Every motor pod of our quadcopter gets a cover with a bumper. Four copies, each turned by 90 degrees, should brace one another in a ring. Datum: motor axis x = y = 0, x outward along the craft's diagonal, floor z = 0.

- Motors: on a 67 mm square; can 8.5 diameter, top z = 28; it must not lift.
- Propeller: 56 across, hub z = 29.3 to 36, blades above z = 30.
- Pod edge at z = 20: egg-shaped, 7.4 inward, 13.9 outward, 7.4 sideways. The arm's cover stops at radius 7.5.
- Screw: 1.4 x 5 from below at x = 11.3, head z = 16.8, pod seat z = 17.75.
- Lamp: 3 mm, at x = 7.7, flange 3.8 with its top at z = 20; it shines upward and must stay down.

The craft must fit a 150 mm square, take 15 N inward on the bumper, and rest upside down clear of its hubs. 400,000 a year.

With 400,000 a year and a knock to take, I choose one ABS moulding for cap, spokes, rim and link.

The rim has a radius of 29.4 about a point 4.5 outside the motor. The craft becomes 135 wide, and a flat wall stays 6 mm from the blade tips. The rim lies at z = 28, below the blades. A tab rises to z = 37, 1 mm above the hubs.

Three petals carry the rim. The middle one tapers from 3.3 to 2.2 deep, with ribs about 1.7 wide. For 15 N on the rim, 78 N mm / 4.8 mm³ gives 16 MPa in bending just past the start of its eye, if it works alone; ABS yields at about 40. The whole ring is to be tested.

A collar of 8.6 bore slips over the can, and its 7.6 lip keeps the motor down. A sleeve bears on the lamp's flange. The link, 3.4 x 1.6, is screwed under the next copy's rim; its seat is open toward the end, so the last guard slides into the ring.

The model, in FreeCAD:

```python
"""Guard."""

import math
import FreeCAD as App
import Part
from FreeCAD import Vector

MOTOR_XY = 33.5  # the motors stand on a square
MOTOR_R = MOTOR_XY * math.sqrt(2)
CORNERS = (-45, 225, 135, 45)  # front left, front right, rear right, rear left
SEAM = 20  # height at which the shells meet
WALL = 0.95
DRAFT, LEAST_DRAFT = 1.5, 0.6
CAP = [(SEAM, 7.4, 13.9, 7.4), (22.4, 7.25, 13.6, 7.25), (23.6, 6.85, 12.9, 6.85), (24.3, 5.8, 11.4, 5.8)]
CAP_TOP = CAP[-1][0]
PILOT_D = 1.1
CLEAR_D = 1.6
SHELL_SCREW = 5
LINK_SCREW = 4
TIP_ROOM = 0.6
SCREW_SEAT = 16.8
BOSS_TOP = SCREW_SEAT + WALL
BOSS_D = 5
SPIGOT_D = 2.9
POD_SCREW_U = 11.3
MOTOR_D = 8.5
MOTOR_TOP = 28
COLLAR_PLAY = 0.1  # the guard slips over the can
COLLAR_D, COLLAR_FOOT, COLLAR_TOP, LIP_D = 10.6, 22.5, 28.9, 7.6  # its foot, inside the cap
LAMP_U = 7.7
LAMP_D = 3
RIM_U, RIM_R, RIM_W, RIM_H, RIM_Z, RIM_ANGLE = 4.5, 29.4, 2.8, 3, 28, 73.5
RIM_END = (RIM_U + RIM_R * math.cos(math.radians(RIM_ANGLE)), RIM_R * math.sin(math.radians(RIM_ANGLE)))
RIM_BOTTOM = RIM_Z - RIM_H / 2
END_D, END_TOP = 4.2, 30
TAB_FOOT, TAB_HEAD, TAB_TOP, TAB_T = 17.5, 9.5, 37, 1.2
PETAL_RIB, PETAL_W, PETAL_Z = 1.7, 7.2, (21.2, 28.1)
MIDDLE_DEPTHS, SIDE_DEPTHS = (3.3, 2.2), (2, 1.6)  # of the petals at root and tip
PETALS = [((10, 0), (RIM_U + RIM_R, 0), 4.2, 3, MIDDLE_DEPTHS),  # root, tip, start of the eye, half width at the tip, depths
          *[((4, side * 5.5), (RIM_END[0], side * RIM_END[1]), 2.2, 1.8, SIDE_DEPTHS) for side in (1, -1)]]
WEB_AT, WEB_R, WEB_Z = (13.5, 8), 4.7, (21.5, 23)  # the round blend between two petals: its middle, radius and heights
LINK_W, LINK_T, LINK_ANGLE, LINK_BEND_R, LINK_ROOT = 3.4, 1.6, 28.5, 9, 7
LINK_HALF = (MOTOR_R + RIM_END[0] - RIM_END[1]) / math.sqrt(2)
LINK_Y = (MOTOR_R + RIM_END[0] + RIM_END[1]) / math.sqrt(2)
LINK_SPIGOT, LINK_BOSS_T = 0.9, 1.8  # the next guard's spigot stands in the link's boss
LEAD_IN = 0.5

ORIGIN, X, Y, Z = Vector(0, 0, 0), Vector(1, 0, 0), Vector(0, 1, 0), Vector(0, 0, 1)


def faired(rows, count, crowd=0):
    """Rows on curves that pass through the given ones and never overshoot them: at even steps, or crowded toward the ends, which keeps a long loft calm."""
    steps = [math.hypot(b[0] - a[0], max(abs(v - u) for u, v in zip(a[1:3], b[1:3]))) for a, b in zip(rows, rows[1:])]
    rates = [[(v - u) / h for u, v in zip(a, b)] for a, b, h in zip(rows, rows[1:], steps)]
    slopes = [rates[0], *([2 * p * q / (p + q) if p * q > 0 else 0 for p, q in zip(a, b)] for a, b in zip(rates, rates[1:])), rates[-1]]
    out = []
    for i in range(count):
        share = i / (count - 1)
        s, k = sum(steps) * ((1 - crowd) * share + crowd * math.sin(share * math.pi / 2) ** 2), 0
        while k < len(steps) - 1 and s > steps[k]:
            s, k = s - steps[k], k + 1
        t, h = s / steps[k], steps[k]
        out.append([(1 + 2 * t) * (1 - t) ** 2 * a + t * (1 - t) ** 2 * h * p + t * t * (3 - 2 * t) * b + t * t * (t - 1) * h * q
                    for a, b, p, q in zip(rows[k], rows[k + 1], slopes[k], slopes[k + 1])])
    return out


def inset(rows, wall, sizes):
    """The rows of the room behind a wall of even thickness; sizes are the columns that shrink."""
    fine = faired(rows, 300)
    shrunk = lambda at, i: min(r[i] - math.sqrt(wall ** 2 - (r[0] - at) ** 2) for r in fine if abs(r[0] - at) < wall)
    return [[shrunk(r[0], i) if i in sizes else v for i, v in enumerate(r)] for r in fine[::4] + fine[-1:]]


def spline(points, **options):
    curve = Part.BSplineCurve()
    curve.interpolate(points, **options)
    return curve.toShape()


def outline(points, rounds={}):
    """A closed wire through the points; rounds gives the radii of the rounded corners by their index."""
    corners = []
    for i, p in enumerate(points):
        r = rounds.get(i, 0)
        back = (points[i - 1] - p).normalize()
        on = (points[(i + 1) % len(points)] - p).normalize()
        half = back.getAngle(on) / 2
        reach = r / math.tan(half)
        middle = p + (back + on).normalize() * (r / math.sin(half) - r)
        corners.append((r, p + back * reach, middle, p + on * reach))
    edges = []
    for (r, start, middle, end), following in zip(corners, corners[1:] + corners[:1]):
        if r:
            edges.append(Part.Arc(start, middle, end).toShape())
        edges.append(Part.LineSegment(end, following[1]).toShape())
    return Part.Wire(edges)


def turned(points, rounds={}, angle=360):
    """A body turned about the z axis from a profile of radii and heights."""
    return Part.Face(outline([Vector(x, 0, z) for x, z in points], rounds)).revolve(ORIGIN, Z, angle)


def beyond(plane):
    """All that lies above a plane."""
    return Part.makeBox(200, 200, 100, Vector(-100, -100, 0)).transformed(plane.toMatrix())


def egg(z, inward, outward, half):
    """A level section of a pod: round toward the body, pointed outward."""
    point = 0.42 * max(1 - half / outward, 0)
    turns = [math.pi + k * math.pi / 10 for k in range(20)]
    spots = [(outward * math.cos(t), half * math.sin(t) * (1 - point * math.cos(t) ** 2), z) if math.cos(t) > 0 else (inward * math.cos(t), half * math.sin(t), z) for t in turns]
    return Part.Wire([spline([Vector(*s) for s in spots], PeriodicFlag=True, Parameters=[float(k) for k in range(21)])])


def egg_body(rows):
    return Part.makeLoft([egg(*r) for r in faired(rows, 12)], True, False, False, 8)


def taper(d, z0, z1, draft=DRAFT):
    """An upright round of diameter d at z0, which narrows toward z1 by the draft."""
    far = d / 2 - abs(z1 - z0) * math.tan(math.radians(draft))
    (low, r_low), (high, r_high) = sorted([(z0, d / 2), (z1, far)])
    return Part.makeCone(r_low, r_high, high - low, Vector(0, 0, low))


def rod(d, z0, z1):
    return Part.makeCylinder(d / 2, z1 - z0, Vector(0, 0, z0))


def block(xs, ys, z0, z1, draft=DRAFT, corner=0):
    """A block with the given sides at z0, which narrows toward z1 by the draft."""
    sections = []
    for z, less in ((z0, 0), (z1, abs(z1 - z0) * math.tan(math.radians(draft)))):
        x0, x1, y0, y1 = xs[0] + less, xs[1] - less, ys[0] + less, ys[1] - less
        points = [Vector(x0, y0, z), Vector(x1, y0, z), Vector(x1, y1, z), Vector(x0, y1, z)]
        sections.append(outline(points, dict.fromkeys(range(4), corner)))
    return Part.makeLoft(sections, True, True)


def about(size, middle=0):
    return middle - size / 2, middle + size / 2


def polar(radius, angle, z=0):
    return radius * math.cos(math.radians(angle)), radius * math.sin(math.radians(angle)), z


PODS = [App.Placement(Vector(*polar(MOTOR_R, angle)), App.Rotation(Z, angle)) for angle in CORNERS]  # x points outward
LINKS = [App.Placement(ORIGIN, App.Rotation(Z, 90 * k)) * App.Placement(Vector(0, LINK_Y, RIM_BOTTOM), App.Rotation()) for k in range(4)]  # x runs from a link's root to its screw
LINK_ON_GUARD = PODS[2].inverse() * LINKS[0]
PILOT_TOP = SCREW_SEAT + SHELL_SCREW + TIP_ROOM


def spigot(root=SEAM, tip=BOSS_TOP):
    """The hanging end of a screw boss, which stands on the piece below."""
    part = taper(SPIGOT_D, root, tip, 1).cut(rod(PILOT_D, tip, root))
    return part.makeChamfer(0.15, [e for e in part.Edges if e.CenterOfMass.z < tip + 0.01])


def petal_plane(root, tip):
    """The middle plane of a petal, rising from the cap to the rim, and the petal's length."""
    along = Vector(*tip, PETAL_Z[1]) - Vector(*root, PETAL_Z[0])
    across = Z.cross(along)
    return App.Placement(Vector(*root, PETAL_Z[0]), App.Rotation(along, across, along.cross(across), "XYZ")), along.Length


def petal_eye(start, end, widest, eye):
    """The outline of a petal's long eye, with round corners."""
    circle = Part.Circle(Vector(start, eye - 0.35, 0), Vector(widest, eye, 0), Vector(end, 0.75, 0))
    centre, radius = circle.Center, circle.Radius

    def corner(x, r, side):
        u = x + side * r
        middle = Vector(u, centre.y + math.sqrt((radius - r) ** 2 - (u - centre.x) ** 2), 0)
        to_arc, to_end = (middle - centre).normalize(), Vector(-side, 0, 0)
        return middle + to_end * r, middle + (to_arc + to_end).normalize() * r, middle + to_arc * r

    first, last = corner(start, 1.5, 1), corner(end, 0.7, -1)
    upper = [first, (first[2], Vector(widest, eye, 0), last[2]), last[::-1]]
    lower = [[Vector(p.x, -p.y, 0) for p in reversed(a)] for a in reversed(upper)]
    return Part.Wire([*[Part.Arc(*a).toShape() for a in upper],
                      Part.LineSegment(last[0], lower[0][0]).toShape(),
                      *[Part.Arc(*a).toShape() for a in lower],
                      Part.LineSegment(lower[-1][2], first[0]).toShape()])


def petal(root, tip, eye_start, tip_half, depths):
    """A spoke of two bowed ribs round a long eye, deepest at its root."""
    plane, length = petal_plane(root, tip)
    eye_end, widest, eye = length - 3.4, 0.42 * length, PETAL_W / 2 - PETAL_RIB
    side = [(0, 3.9), (eye_start + 1.5, 3.4), (widest, PETAL_W / 2), (0.65 * length, 3.25), (eye_end, 2.4), (length, tip_half)]
    rim = Part.Wire([spline([Vector(x, y, 0) for x, y in side]),
                     Part.LineSegment(Vector(length, tip_half, 0), Vector(length, -tip_half, 0)).toShape(),
                     spline([Vector(x, -y, 0) for x, y in side]),
                     Part.LineSegment(Vector(0, -3.9, 0), Vector(0, 3.9, 0)).toShape()])
    body, opening = [Part.Face(w).extrude(Vector(0, 0, 2 * depths[0])).translated(Vector(0, 0, -depths[0]))
                     for w in (rim, petal_eye(eye_start, eye_end, widest, eye))]
    part = body.cut(opening)
    slope = math.degrees(math.atan((depths[0] - depths[1]) / 2 / length))
    for turn in (0, 180):
        flank = App.Placement(ORIGIN, App.Rotation(X, turn)) * App.Placement(Vector(0, 0, depths[0] / 2), App.Rotation(Y, slope))
        part = part.cut(beyond(flank))
    # the edges of both flats, but not those at the root and the tip
    edges = [e for e in part.Edges if 0.01 < e.CenterOfMass.x < length - 0.01 and abs(e.CenterOfMass.z) > 0.5]
    return part.makeFillet(0.55, edges).transformed(plane.toMatrix())


def webs():
    """The blends between the petals, at the cap."""
    u, v = WEB_AT
    points = [(u - WEB_R - 1.8, v - WEB_R - 0.7), (u, v - WEB_R - 0.7), WEB_AT, (u - WEB_R - 0.2, v + 1.7), (u - WEB_R - 1.8, v - 3)]
    height = WEB_Z[1] - WEB_Z[0]
    web = Part.Face(outline([Vector(x, y, WEB_Z[0]) for x, y in points])).extrude(Vector(0, 0, height))
    web = web.cut(Part.makeCylinder(WEB_R, height + 2, Vector(u, v, WEB_Z[0] - 1)))
    return [web, web.mirror(ORIGIN, Y)]


def guard_tab():
    """The upright tab on the rim's corner, on which the craft lands when it turns over."""
    outer = RIM_R + RIM_W / 2 + 0.15
    ring = turned([(outer - TAB_T - 0.35, RIM_Z), (outer - TAB_T, RIM_BOTTOM + 0.4), (outer - 0.4, RIM_BOTTOM + 0.4), (outer, RIM_Z), (outer - 0.15, TAB_TOP + 1), (outer - TAB_T, TAB_TOP + 1)])
    ring = ring.rotated(ORIGIN, Z, 180)  # the ring's seam lies away from the tab
    points = [(0.4 - TAB_FOOT / 2, RIM_BOTTOM), (TAB_FOOT / 2 - 0.4, RIM_BOTTOM), (TAB_FOOT / 2, RIM_Z), (TAB_HEAD / 2, TAB_TOP), (-TAB_HEAD / 2, TAB_TOP), (-TAB_FOOT / 2, RIM_Z)]
    front = Part.Face(outline([Vector(0, y, z) for y, z in points], {3: 1.2, 4: 1.2})).extrude(Vector(2 * RIM_R, 0, 0))
    return ring.common(front).translated(Vector(RIM_U, 0, 0))


def rim_end():
    """The knob at each end of the rim."""
    return turned([(0, RIM_BOTTOM), (END_D / 2, RIM_BOTTOM), (END_D / 2, RIM_Z), (END_D / 2 - 0.15, END_TOP), (0, END_TOP)], {3: 0.8})


def link_outline(half=LINK_W / 2, z=0):
    """Two legs with round ends and a bend between them."""
    s, c = math.sin(math.radians(LINK_ANGLE)), math.cos(math.radians(LINK_ANGLE))
    bend_y = (LINK_BEND_R - LINK_HALF * s) / c
    inner, outer = [[Vector(-r * s, bend_y - r * c, z), Vector(0, bend_y - r, z), Vector(r * s, bend_y - r * c, z)]
                    for r in (LINK_BEND_R - half, LINK_BEND_R + half)]
    left = [Vector(-LINK_HALF - half * s, -half * c, z), Vector(-LINK_HALF - half * c, half * s, z), Vector(-LINK_HALF + half * s, half * c, z)]
    right = [Vector(-p.x, p.y, z) for p in reversed(left)]
    outer.reverse()
    arcs = [left, inner, right, outer]
    edges = []
    for arc, following in zip(arcs, arcs[1:] + arcs[:1]):
        edges += [Part.Arc(*arc).toShape(), Part.LineSegment(arc[2], following[0]).toShape()]
    return Part.Wire(edges)


def link_seat():
    """The seat for the next guard's spigot: a square V, open toward the link's end, so that the last guard slides into the ring straight."""
    reach = about(2 * BOSS_D, BOSS_D - SPIGOT_D / 2 - 0.1)
    return block(reach, reach, 0, -LINK_SPIGOT, DRAFT, SPIGOT_D / 2).rotated(ORIGIN, Z, -45)


def link():
    """The guard's tail. Its top lies on z = 0; at -x it rises into the rim, at +x is the boss of its screw."""
    rise = RIM_Z - RIM_BOTTOM
    ramp = (App.Placement(Vector(-LINK_HALF, 0, 0), App.Rotation(Z, -LINK_ANGLE))
            * App.Placement(Vector(LINK_ROOT, 0, 0), App.Rotation(Y, math.degrees(math.atan(rise / (LINK_ROOT - END_D / 2))))))
    root = Part.Face(link_outline()).extrude(Vector(0, 0, rise)).cut(beyond(ramp))
    tail = Part.makeLoft([link_outline(), link_outline(LINK_W / 2 - LINK_T * math.tan(math.radians(2)), -LINK_T)], True, True)
    tail = tail.makeFillet(0.4, [e for e in tail.Edges if e.CenterOfMass.z < 0.01 - LINK_T])
    screw = Vector(LINK_HALF, 0, 0)
    part = tail.fuse(root)
    part = part.fuse(taper(END_D, 0, -LINK_T).translated(Vector(-LINK_HALF, 0, 0)))
    part = part.fuse(taper(BOSS_D, 0, -LINK_BOSS_T).translated(screw))
    part = part.cut(link_seat().translated(screw))
    return part.cut(rod(CLEAR_D, -LINK_BOSS_T, 0).translated(screw))


def cap_room(wall=WALL):
    rows = [(SEAM - 0.5, *(v + 0.03 for v in CAP[0][1:])), *CAP[1:]]
    return egg_body([r for r in inset(rows, wall, (1, 2, 3)) if r[0] <= CAP_TOP - wall])


above_seam = beyond(App.Placement(Vector(0, 0, SEAM), App.Rotation()))
(rim_in, rim_out), (rim_low, rim_high) = about(RIM_W, RIM_R), about(RIM_H - 0.1, RIM_Z + 0.05)
rim = turned([(rim_in, rim_low), (rim_out, rim_low), (rim_out, rim_high), (rim_in, rim_high)], dict.fromkeys(range(4), 1.35), 2 * RIM_ANGLE)
rim = rim.rotated(ORIGIN, Z, -RIM_ANGLE).translated(Vector(RIM_U, 0, 0))

guard = egg_body(CAP)
for piece in [*[petal(*p).common(above_seam) for p in PETALS],
              *webs(),
              rim,
              guard_tab(),
              rim_end().translated(Vector(RIM_END[0], RIM_END[1], 0)),
              rim_end().translated(Vector(RIM_END[0], -RIM_END[1], 0)),
              link().transformed(LINK_ON_GUARD.toMatrix())]:
    guard = guard.fuse(piece)
guard = guard.cut(cap_room())

lamp, pod_screw, link_screw = Vector(LAMP_U, 0, 0), Vector(POD_SCREW_U, 0, 0), Vector(*RIM_END, 0)
collar = turned([(0, COLLAR_FOOT), (COLLAR_D / 2 - 0.05, COLLAR_FOOT), (COLLAR_D / 2, CAP_TOP - 0.8), (COLLAR_D / 2 + 0.35, CAP_TOP - 0.8), (COLLAR_D / 2 + 0.35, CAP_TOP - 0.1), (COLLAR_D / 2, CAP_TOP + 0.6),
                 (COLLAR_D / 2 - 0.1, COLLAR_TOP), (0, COLLAR_TOP)], {6: 0.5})
for piece in [collar,
              taper(LAMP_D + 2, CAP_TOP - 0.7, SEAM, 1).translated(lamp),  # the sleeve that keeps the lamp in its cradle
              taper(SPIGOT_D + 0.4, CAP_TOP - 0.9, SEAM, 1).rotated(ORIGIN, Z, 180).translated(pod_screw),  # its seam lies in the sleeve
              spigot().translated(pod_screw),
              spigot(RIM_BOTTOM, RIM_BOTTOM - LINK_SPIGOT).translated(link_screw)]:
    guard = guard.fuse(piece)

# lead-in, bore and the lip that keeps the motor down
bore = (MOTOR_D + COLLAR_PLAY) / 2
motor_room = turned([(0, COLLAR_FOOT), (bore + LEAD_IN, COLLAR_FOOT), (bore + 0.06, COLLAR_FOOT + 0.8), (bore, MOTOR_TOP - 0.1), (bore - 0.1, MOTOR_TOP), (LIP_D / 2, MOTOR_TOP), (LIP_D / 2, COLLAR_TOP), (0, COLLAR_TOP)])
for piece in [motor_room,
              taper(LAMP_D + 0.3, SEAM, CAP_TOP + 0.2, LEAST_DRAFT).translated(lamp),
              rod(PILOT_D, SEAM, PILOT_TOP).translated(pod_screw),
              rod(PILOT_D, RIM_BOTTOM, RIM_BOTTOM - LINK_BOSS_T + LINK_SCREW + TIP_ROOM).translated(link_screw)]:
    guard = guard.cut(piece)

result = guard.removeSplitter()
Part.show(result)
```
